- Closes the bottom of a punch press's control cabinet and lets the cables out. 120 a year.
- Datum: middle of the cabinet's front face; x runs back, y sideways.
- Above stand the 2 mm steel shell, 600 deep (x) and 700 wide with 4 mm corner radii, and a 2 mm door sill along the back. Below is a 3 mm sheet plinth, 600 x 700 too.
- The cabinet weighs about 220 kg (estimate), nearly all hung on the shell.
- Cable bundles come down at (194, 215), 26 mm thick; (193, 115), 24.5 mm, the ram motor's; and (195, -215), 28 mm, signals. Below they turn toward the back. Beside the signals, at (200, -230), runs the foot switch's 5.2 mm lead, which turns to the front.
- Each passes a bought snap bush for an 80 mm hole: clear bore 76.8, collar 88, catches 3 mm below the collar.
- The mains cable rises at (100, 130) through an M32 gland with 11 mm of thread and a 6 mm nut.
- Indoors, with workshop dust.

The shell's walls stand directly over the plinth's, so the cabinet's weight squeezes this plate at its rim and hardly bends it. A flat sheet without folds is enough: DC01, laser cut, welded between shell and plinth, then powder coated, with 88 mm discs masking both faces at the three bush holes: the coat would add about 0.15 mm to the thickness, and the bushes allow none.

The bushes set the thickness. Their catches sit 3 mm below the collar, so 3 mm sheet holds them without rattle, and thicker sheet would keep them from snapping in. It also leaves the gland's nut fully engaged: 3 + 6 = 9 of 11 mm of thread.

The outline is 600 x 700 mm with 4 mm corners, flush with the shell.

Three 80 mm holes, at (210, 215), (215, 105) and (210, -215), keep the signals well away from the power cables. They lie 15 to 22 mm behind the bundles, which turn that way; the tightest still has 2 mm. Between the two nearest holes 30 mm of steel remains. The gland's hole is 32.5 mm, which gives its thread 0.25 mm a side.

The bushes alone would let dust in: the bundles leave 49 to 52 mm of each 76.8 mm bore open, and metal dust among live parts can cause a short circuit. So each bush is packed with a disc of soft flame-retardant foam, 85 mm across and 30 mm deep, cut out for its cables and slit to go round them. Squeezed into the bore, the foam holds itself, and also fills the 2 mm beside the ram motor's cable. The three discs go on the cabinet's parts list, and are fitted when the cables are in, before it is switched on.

The model, in OpenSCAD:

```openscad
// Cabinet floor.

$fn = 96;

CABINET_D = 600;
CABINET_W = 700;
GLAND_AT = [100, 130];
GLAND_D = 32;
FLOOR_PASSES = [[210, 215], [215, 105], [210, -215]];
BUSH_HOLE = 80;  // each bush is packed with foam round its cables
FLOOR_T = 3;
CORNER_R = 4;
eps = 0.01;

CABINET_HALF = CABINET_W / 2;

module block(xs, ys, zs, r) {
    translate([xs[0], ys[0], zs[0]])
        linear_extrude(zs[1] - zs[0])
            offset(r = r) offset(delta = -r)
                square([xs[1] - xs[0], ys[1] - ys[0]]);
}

module bore(zs, d, spots) {
    for (spot = spots)
        translate([spot[0], spot[1], zs[0] - eps])
            cylinder(d = d, h = zs[1] - zs[0] + 2 * eps);
}

difference() {
    block([0, CABINET_D], [-CABINET_HALF, CABINET_HALF], [0, FLOOR_T], r = CORNER_R);
    bore([0, FLOOR_T], BUSH_HOLE, FLOOR_PASSES);
    bore([0, FLOOR_T], GLAND_D + 0.5, [GLAND_AT]);
}
```
